Design the member that ties an orthosis's elbow hinge to its upper-arm cuff.

Datum: elbow axis; y up the arm, along the member's centre line.

- Hinge end: a channel 16.0 mm wide and 4 mm deep, with a round end at y = 21.95 and open at y = 45. The member must fill it flush.
- Two M4 screws enter through the channel's floor at y = 28.5 and 37.5. They may not stand out on the skin side.
- Cuff: a plastic shell from y = 40 to 157, with 4 mm rivets at y = 56, 97 and 138.
- Strap fittings beside it begin 9 mm from the centre line.
- Loads: 50 N in the channel's plane, 250 mm beyond the elbow; 5 N m bending the member flatwise.
- The hinge comes off with the cuff left riveted.
- Low mass; sweat. 300 a year.

The first rivet hole is the place to size, since the whole moment reaches it. Edgewise that is 50 × 306 = 15.3 N m over 165 mm³, or 93 MPa. Flatwise, 5 N m over 31 mm³ gives 160 MPa. Even added together they stay below the 276 MPa at which aluminium 6061-T6 yields, at about a third of steel's mass.

Flat stock 4 mm thick fills the channel's depth. It is sawn to length, drilled and tapped in a jig, then milled round the outline and anodised. The width is 15.9 mm, for 0.1 mm of play, and clears the strap fittings by 1 mm.

The M4 threads are in the bar itself, so the screws come from outside and need no nuts under the skin side. Rivet holes are 4.2 mm. The bar runs from y = 22 to 153, 15 mm past the last rivet, and both ends are fully round.

The model, in build123d:

```python
"""Upper bar. z runs along the elbow axis, toward the skin. The heights up to FORK_TOP are the hinge's, and the bar's skin side lies at FORK_TOP."""

from build123d import *

LINK_TOP = 15
NECK_STEP = 1
WASHER_T = 0.5
CHEEK_T = 5
TONGUE_TOP = LINK_TOP - NECK_STEP
CHEEK_UNDER = TONGUE_TOP + WASHER_T
FORK_TOP = CHEEK_UNDER + CHEEK_T
UPPER_BAR_FROM = 22
UPPER_BAR_SCREWS = (28.5, 37.5)
BAR_W = 15.9
BAR_T = 4
UPPER_BAR_RIVETS = (56, 97, 138)
BAR_TAIL = 15
RIVET_HOLE = 4.2
UPPER_BAR_TOP, UPPER_BAR_TO = FORK_TOP, UPPER_BAR_RIVETS[-1] + BAR_TAIL


def upper_bar_outline():
    with BuildSketch() as outline:
        with Locations((0, (UPPER_BAR_FROM + UPPER_BAR_TO) / 2)):
            SlotOverall(UPPER_BAR_TO - UPPER_BAR_FROM, BAR_W, rotation=90)
    return outline.sketch


with BuildPart() as bar:
    with BuildSketch(Plane.XY.offset(UPPER_BAR_TOP)):
        add(upper_bar_outline())
    extrude(amount=-BAR_T)
    with Locations(*[(0, y, UPPER_BAR_TOP) for y in UPPER_BAR_SCREWS]):
        Hole(4 / 2)  # M4
    with Locations(*[(0, y, UPPER_BAR_TOP) for y in UPPER_BAR_RIVETS]):
        Hole(RIVET_HOLE / 2)

result = bar.part
```
